- Spreads the heat of a 120 W processor into fins soldered on top.
- Datum: the centre of the processor's lid; x across the sled, y along the air stream. Millimetres.
- Lid: 38 in x, 42 in y, flat, with grease between.
- Four shoulder screws, 5 across the shoulder, at x ±21, y ±35. Each has a spring, 8.5 across, that presses on this part's top with 54 N.
- A 7 mm clip on each screw, below this part, must not pass through it.
- Room: memory sockets at x ±37.75; the next sink's centre is 134 away in y.
- Number needed: 80,000 a year, two in each sled.

The lid is much smaller than the room for fins, so heat has to travel sideways. Copper does that best in a thin plate. I use 68.5 × 100 mm, which leaves about 3.5 mm to the memory on each side.

The thickness, 3 mm, also has to resist the springs. Two of them push down 14 mm outside the lid's edge: 107 × 14 = 1,500 Nmm on a section of 68.5 × 3 mm gives 15 MPa. The plate then bends by about 0.005 mm at the screws, which the grease takes up.

The holes are 5.4 mm, so the shoulders slide freely and the clips can't pass.

The shape is flat with plain holes, and a compound die blanks it in one stroke. Soldering the fins can warp the plate, so the underside is ground flat afterwards.

CAD program (FreeCAD, mm):

```python
"""Sink base."""

import FreeCAD as App
import Part
from FreeCAD import Vector

SIDES = (-1, 1)
SINK_W = 68.5
SINK_L = 100
SINK_BASE = 3
SINK_SCREWS = [(i * 21, j * 35) for i in SIDES for j in SIDES]
SINK_HOLE = 5.4

base = Part.makeBox(SINK_W, SINK_L, SINK_BASE, Vector(-SINK_W / 2, -SINK_L / 2, 0))
upright = [
    e for e in base.Edges
    if abs(e.Vertexes[0].Z - e.Vertexes[1].Z) > SINK_BASE / 2
]
base = base.makeFillet(1.5, upright)

holes = [
    Part.makeCylinder(SINK_HOLE / 2, SINK_BASE + 2, Vector(x, y, -1))
    for x, y in SINK_SCREWS
]

result = base.cut(holes)
Part.show(result)
```
